A robot's turret turns 180° each way and must be stopped about 2° beyond either end by one loose piece, which a dog on the turret pushes along a pocket in the base until it meets a pad. The pocket is centred 252 mm from the turning axis and is 154 mm long along the path, 45.3 mm wide and 16 mm deep, with a 12 mm pad at each end; a 12 mm plate covers it except for a slot 116 mm long that begins 3 mm outside the pocket's centre line. The dog is about 22 mm wide and passes 34 to 50 mm above the pocket's floor, pushing with 24 kN at 265 mm radius; 1,500 pieces are needed a year.

The piece needs a foot that the cover plate holds down and a head that stands up through the slot into the dog's path. I mill both from one quenched and tempered block of 42CrMo4.

The foot is 45 by 60 mm, which leaves (154 − 24 − 60)/2 = 35 mm of travel each way. It is 15.7 mm high, so it slides under the plate with 0.3 mm of play.

The head is 30 mm wide along the path. At the end of travel the dog's centre lies 35 − 15 − 11 = 9 mm past the middle, which is 2° at 265 mm. The head rises to 48 mm and so meets the dog over 14 mm of height.

Its root is 18.5 by 30 mm. With 24 kN acting 25 mm above the foot, bending there is about 216 MPa, well below this steel's yield.

CAD program (build123d, mm):

```python
"""Stopper."""

import math
from collections import namedtuple
from build123d import *

def record(name, needed, **optional):
    return namedtuple(name, [*needed.split(), *optional], defaults=optional.values())


def oblong(u0, u1, v0, v1, radius=0):
    return [(u0, v0, radius), (u1, v0, radius), (u1, v1, radius), (u0, v1, radius)]


def centred(width, height, radius=0, at=(0, 0)):
    return oblong(at[0] - width / 2, at[0] + width / 2, at[1] - height / 2, at[1] + height / 2, radius)


def swapped(points):
    return [(v, u, *rest) for u, v, *rest in points[::-1]]


def top(z, x=0, y=0): return Plane((x, y, z), (1, 0, 0), (0, 0, 1))


def front(x, y=0, z=0): return Plane((x, y, z), (0, 1, 0), (1, 0, 0))


def left(y, x=0, z=0): return Plane((x, y, z), (0, 0, 1), (0, 1, 0))


def spun(plane, angle): return Plane(plane.location * Rot(0, 0, angle))


DRAFT = 1
STOCK = 3
LEAD_IN = 0.5
RUN_OUT = 0.5  # what a reamer leaves at the floor of a blind seat
EDGE_BREAK = 0.5  # on cut edges that a hand meets
BASE_GUARD_TOP = 220
STOPPER_Z = 204
STOPPER_SIZE = (45, 60)
STOPPER_HEIGHT = 48
STOPPER_STEP = -4
STOPPER_HEAD = 30
STOPPER_PLAY = 0.3
STOPPER_OUTLINE = centred(*STOPPER_SIZE, 4)


def grown(corners, by):
    """The outline moved outward all round."""
    out = []
    for a, b, c in zip(corners[-1:] + corners[:-1], corners, corners[1:] + corners[:1]):
        u, v = (Vector(*q[:2]) - Vector(*p[:2]) for p, q in ((a, b), (b, c)))
        u, v = u.normalized(), v.normalized()
        point = Vector(*b[:2]) + Vector(u.Y + v.Y, -u.X - v.X) * (by / (1 + u.dot(v)))
        out.append((point.X, point.Y, b[2] and max(b[2] + math.copysign(1, u.cross(v).Z) * by, 2)))
    return out


def blends(corners):
    """Start, middle and end of the arc at each corner."""
    out = []
    for a, b, c in zip(corners[-1:] + corners[:-1], corners, corners[1:] + corners[:1]):
        corner, radius = Vector(*b[:2]), b[2]
        u, v = (Vector(*a[:2]) - corner).normalized(), (Vector(*c[:2]) - corner).normalized()
        half = math.acos(max(u.dot(v), -1)) / 2
        run = radius / math.tan(half)
        out.append((corner + u * run, corner + (u + v).normalized() * (radius / math.sin(half) - radius), corner + v * run) if radius else (corner,) * 3)
    return out


def sketch(corners, plane=Plane.XY):
    arcs, edges = blends([(*c, 0)[:3] for c in corners]), []
    for (start, middle, end), (following, _, _) in zip(arcs, arcs[1:] + arcs[:1]):
        if (end - start).length > 1e-6:
            edges.append(Edge.make_three_point_arc(start, middle, end))
        if (following - end).length > 1e-6:
            edges.append(Edge.make_line(end, following))
    return Face(Wire(edges)).moved(plane.location)


ACROSS = {"x": front(0), "y": left(0), "z": top(0)}


def across(axis):
    return ACROSS[axis] if isinstance(axis, str) else axis


def drafted(height):
    """How far a cast wall leans in over a height."""
    return abs(height) * math.tan(math.radians(DRAFT))


def levels(start, end, parting):
    """Heights of a drafted body's sections, and how far each lies inside the outline at the parting."""
    if parting is None:
        return [(start, 0), (end, 0)]
    widest = min(max(parting, start), end)
    return [(h, drafted(h - widest)) for h in sorted({start, widest, end})]


def slab(axis, corners, start, end, parting=None, edges=(0, 0)):
    """An outline extruded along an axis, with draft from the parting and rounded edges at its two ends."""
    plane, corners = across(axis), swapped(corners) if isinstance(axis, str) and axis == "y" else corners
    with BuildPart() as body:
        if parting is None:
            extrude(sketch(corners, plane.offset(start)), end - start, dir=plane.z_dir)
        else:
            loft([sketch(grown(corners, -lean), plane.offset(h)) for h, lean in levels(start, end, parting)], ruled=True)
        for height, radius in zip((start, end), edges):
            if radius:
                fillet([e for e in body.edges() if abs(plane.to_local_coords(e @ 0.5).Z - height) < 1e-4], radius)
    return body.part


def spindle(axis, profile, at=(0, 0)):
    """A closed profile (radius, height, blend) revolved about an axis."""
    plane = across(axis)
    centre = plane.from_local_coords(at)
    with BuildPart() as body:
        revolve(sketch(profile, Plane(centre, plane.x_dir, -plane.y_dir)), Axis(centre, plane.z_dir))
    return body.part


Seat = record("Seat", "name plane diameter", depth=0, fit=False, inner=0, above=STOCK + 1)  # a round face or bore
Land = record("Land", "name plane outline", width=0, depth=0, cutter=20, above=STOCK + 1, neck=0)  # a flat face or rim; neck: of a cutter that reaches under a lip
Holes = record("Holes", "name plane points diameter depth", thread=0, tapped=0, flat=False, reamed=False, above=0, pitch=0)  # pitch: of a fine thread
Groove = record("Groove", "name plane diameter depth width", cutter=20, outside=False, lines=(), approach=25)  # cut sideways with a disc
Slot = record("Slot", "name plane length width depth", fit=False)
Chamfer = record("Chamfer", "name plane", diameter=0, outlines=())  # breaks the outer edge of a cut face; its outlines may overlap
DRILL_POINT = 140


def hole_profile(holes):
    r = holes.diameter / 2
    point = 0 if holes.flat else r / math.tan(math.radians(DRILL_POINT / 2))
    mouth = [(r, -holes.tapped), (holes.thread / 2, -holes.tapped), (holes.thread / 2, holes.above)] if holes.thread else [(r, holes.above)]
    step = [(r - RUN_OUT / 2, -holes.depth), (r - RUN_OUT / 2, RUN_OUT - holes.depth), (r, RUN_OUT - holes.depth)]
    return [(0, -holes.depth - point), *(step if holes.flat and holes.reamed else [(r, -holes.depth)]), *mouth, (0, holes.above)]


def chips(cut):
    """The solids that a machined feature takes away."""
    if isinstance(cut, Holes):
        return [spindle(cut.plane, hole_profile(cut), at) for at in cut.points]
    if isinstance(cut, Seat):
        r, inner = cut.diameter / 2, cut.inner / 2
        wall = [(r, -LEAD_IN), (r + LEAD_IN, 0), (inner, 0)] if cut.fit else [(r, cut.above), (inner, cut.above)]
        return [spindle(cut.plane, [(inner, -cut.depth), (r, -cut.depth), *wall])]
    if isinstance(cut, Slot):
        return [slab(cut.plane, centred(cut.length, cut.width, cut.width / 2), -cut.depth, 1)]
    if isinstance(cut, Chamfer):
        r, flank = cut.diameter / 2, ((EDGE_BREAK, -2 * EDGE_BREAK), (-2 * EDGE_BREAK, EDGE_BREAK))
        (_, low), (_, high) = flank
        if r:
            return [spindle(cut.plane, [*[(r + out, height) for out, height in flank], (r + 1, high), (r + 1, low)])]
        first, *others = [slab(cut.plane, grown(outline, 1), low, high) for outline in cut.outlines]
        kept = [Solid.make_loft([sketch(grown(outline, out), cut.plane.offset(height)).outer_wire() for out, height in flank], ruled=True) for outline in cut.outlines]
        return [first + others - kept]
    if isinstance(cut, Groove):
        r, low, high = cut.diameter / 2, -cut.depth - cut.width, -cut.depth
        if cut.lines:
            return [slab(spun(cut.plane, angle), centred(cut.cutter, cut.cutter + run, cut.cutter / 2, (r + cut.cutter / 2, 0)), low, high) for angle, run in cut.lines]
        return [spindle(cut.plane, oblong(*((r, r + cut.cutter) if cut.outside else (0, r)), low, high))]
    face = slab(cut.plane, cut.outline, -cut.depth, cut.above)
    return [face - slab(cut.plane, grown(cut.outline, -cut.width), -cut.depth - 1, cut.above + 1) if cut.width else face]


def machine(cuts):
    for cut in cuts:
        add(chips(cut), mode=Mode.SUBTRACT, clean=False)


STOPPER_CUTS = [Land("step", top(STOPPER_HEIGHT), outline, depth=STOPPER_Z + STOPPER_HEIGHT - BASE_GUARD_TOP + STOPPER_PLAY, cutter=16)
                for outline in (oblong(STOPPER_STEP, 34, -41, 41, 9), *[centred(48, 20, 9, (-10, side * (STOPPER_HEAD / 2 + 10))) for side in (1, -1)])]

with BuildPart() as part:
    add(slab("z", STOPPER_OUTLINE, 0, STOPPER_HEIGHT))
    machine(STOPPER_CUTS)

result = part.part
```
